The floor of a short steel-clad indoor power duct ties its two side rails together and carries the conductors, under 100 N.

x runs from the middle, y from the near end, z from the rails' feet. The rails' webs stand 112 mm apart over y 0 to 308, with 4.1 mm holes at z 20, y 30, 75, 140 and 201, and 5.5 mm ones at y 298. Their lips lie under the floor, tops at z 1.5.

An earth bar runs 1.5 mm inside the right web; its 11 mm washers centre on z 35. A casing stands on the floor, with 3.3 mm holes at (±33.5, 50), (-33.5, 190) and (33.5, 82). M4 screws enter from below at (±46, 298), (46, 126) and (46, 194). The last two hold the joint covers for transport and come out on site.

A joint nut 46 x 30 mm crosses the right side at y 258, z 38, and a 30 mm washer the left. IP40; 2,000 a year.

The floor has to reach the holes in both rails, so it is a channel 112 mm wide outside, with a flange along each web. It is laser-cut and bent from 1.5 mm galvanised steel DX51D, which just fills the space between earth bar and right web.

The flanges end at z 28. That is 1.5 mm below the earth washers' edge (35 - 5.5 = 29.5) and leaves 8 mm above the rivet holes' centres. At the far end, 5 mm holes take clinched studs.

Each flange has a notch 48 mm long and 7 mm deep. It leaves 1 mm at each end of the joint nut and 2 mm below it.

The casing's holes are repeated at 3.3 mm. The M4 screws get 5.4 mm holes for clinch nuts, since the sheet itself would hold only 1.5 / 0.7 = 2 turns of thread. The two nuts at y 126 and 194 have closed ends: their screws come out on site, and an open M4 nut would leave a 3.2 mm hole, where IP40 must stop a 1 mm wire. So fasteners fill every hole in the floor, which keeps it closed for IP40.

CAD program (build123d, mm):

```python
"""Bottom panel. The origin lies 20 mm in from the near end and 8 mm below the rails' feet."""

from collections import namedtuple
from build123d import *

Folded = namedtuple("Folded", "start heading thickness folds")
SHEET = 1.5
BEND_R = 1.5
BEND_OUT = BEND_R + SHEET
LENGTH = 288  # to the far end
WIDTH = 142
HEIGHT = 82
FOOT_Z = 8  # of the rails; the joint covers travel under them
TOP_Z = FOOT_Z + HEIGHT
WEB_X = 56  # inner face of the rails' webs
RAIL_START = -20
Clinch = namedtuple("Clinch", "d height hole")
CLINCH = {3: Clinch(6.3, 1.5, 4.2), 4: Clinch(7.9, 2, 5.4), 5: Clinch(8.7, 2, 6.4)}
BAR_Z = FOOT_Z + 38
JOINT_Y = 238
RIVET_ZS = (FOOT_Z + 20, TOP_Z - 20)
TIE_RIVET_YS, RAIL_RIVET_YS = (10, 55), (120, 181)
RIVET_HOLE = 4.1
STUD_D = 5
STUD_Y = 278
STUDS = [(STUD_Y, z) for z in RIVET_ZS]
FLOOR_Z = FOOT_Z + 2 * SHEET  # top of the bottom panel
FLANGE_H = 26.5
BOLT_NOTCH_L, BOLT_NOTCH_H = 48, 34  # in the bottom panel's flanges
PANEL_FOLDS = [FLANGE_H - BEND_OUT, (90, BEND_R), 2 * (WEB_X - BEND_OUT), (90, BEND_R), FLANGE_H - BEND_OUT]
BOTTOM_PANEL = Folded((SHEET / 2 - WEB_X, FLOOR_Z - SHEET + FLANGE_H), -90, SHEET, PANEL_FOLDS)
COVER_SCREW_D = 4
COVER_SCREW_X, COVER_SCREW_Y = 46, 278
COVER_SCREWS = [(side * COVER_SCREW_X, COVER_SCREW_Y) for side in (-1, 1)]  # of the bottom cover
TOP_SCREW_X, TOP_SCREW_Y = 34, 268  # of the top cover; the transport screws take their pitch
TOP_SCREWS = [(side * TOP_SCREW_X, TOP_SCREW_Y) for side in (-1, 1)]
STOW_Y = 140  # both covers travel nested under the bottom panel
STOW_SCREWS = [(COVER_SCREW_X, STOW_Y + x) for x, _ in TOP_SCREWS]
CASING_RIVET_HOLE = 3.3
CASING_RIVET_X = 33.5
CASING_RIVETS = [(side * CASING_RIVET_X, y) for side, ys in ((-1, (30, 170)), (1, (30, 62))) for y in ys]  # beside insulated lengths of the conductors only


def across(y):
    """The plane of x and z at y; it extrudes toward the near end."""
    return Plane.XZ.offset(-y)


def sheet_section(plane, sheet):
    """The section of a folded sheet."""
    start, heading, thickness, folds = sheet
    here, way = Vector(*start), Vector(1, 0).rotate(Axis.Z, heading)
    left, sides = way.rotate(Axis.Z, 90), (thickness / 2, -thickness / 2)
    with BuildSketch(plane) as section:
        with BuildLine():
            Line(*[here + left * side for side in sides])
            for fold in folds:
                if isinstance(fold, tuple):
                    angle, radius = fold
                    centre = here + left * (radius + thickness / 2) * (1 if angle > 0 else -1)
                    for side in sides:
                        ThreePointArc(*[centre + (here + left * side - centre).rotate(Axis.Z, angle * part) for part in (0, 0.5, 1)])
                    here, way, left = centre + (here - centre).rotate(Axis.Z, angle), way.rotate(Axis.Z, angle), left.rotate(Axis.Z, angle)
                else:
                    for side in sides:
                        Line(here + left * side, here + left * side + way * fold)
                    here = here + way * fold
            Line(*[here + left * side for side in sides])
        make_face()
    return section.sketch


def patch(plane, us, vs, radius=0):
    """A rectangle between two values on each axis of the plane."""
    with BuildSketch(plane) as sketch:
        with Locations((sum(us) / 2, sum(vs) / 2)):
            Rectangle(abs(us[1] - us[0]), abs(vs[1] - vs[0]))
        if radius:
            fillet(sketch.vertices(), radius)
    return sketch.sketch


def circles(plane, places, diameter):
    with BuildSketch(plane) as sketch:
        with Locations(*places):
            Circle(diameter / 2)
    return sketch.sketch


def about(middle, size):
    return middle - size / 2, middle + size / 2


def rivet_places(ys):
    return [(y, z) for y in ys for z in RIVET_ZS]


def flange_holes():
    with BuildSketch(Plane.YZ) as holes:
        add(circles(Plane.XY, rivet_places(TIE_RIVET_YS + RAIL_RIVET_YS), RIVET_HOLE))
        add(circles(Plane.XY, STUDS, STUD_D))
    return holes.sketch


with BuildPart() as panel:
    extrude(sheet_section(across(LENGTH), BOTTOM_PANEL), LENGTH - RAIL_START, dir=(0, -1, 0))
    extrude(flange_holes(), WIDTH, both=True, mode=Mode.SUBTRACT)
    extrude(patch(Plane.YZ, about(JOINT_Y, BOLT_NOTCH_L), about(BAR_Z, BOLT_NOTCH_H), BEND_R), WIDTH, both=True, mode=Mode.SUBTRACT)
    extrude(circles(Plane.XY, CASING_RIVETS, CASING_RIVET_HOLE), FLOOR_Z, mode=Mode.SUBTRACT)
    extrude(circles(Plane.XY, COVER_SCREWS + STOW_SCREWS, CLINCH[COVER_SCREW_D].hole), FLOOR_Z, mode=Mode.SUBTRACT)

result = panel.part
```
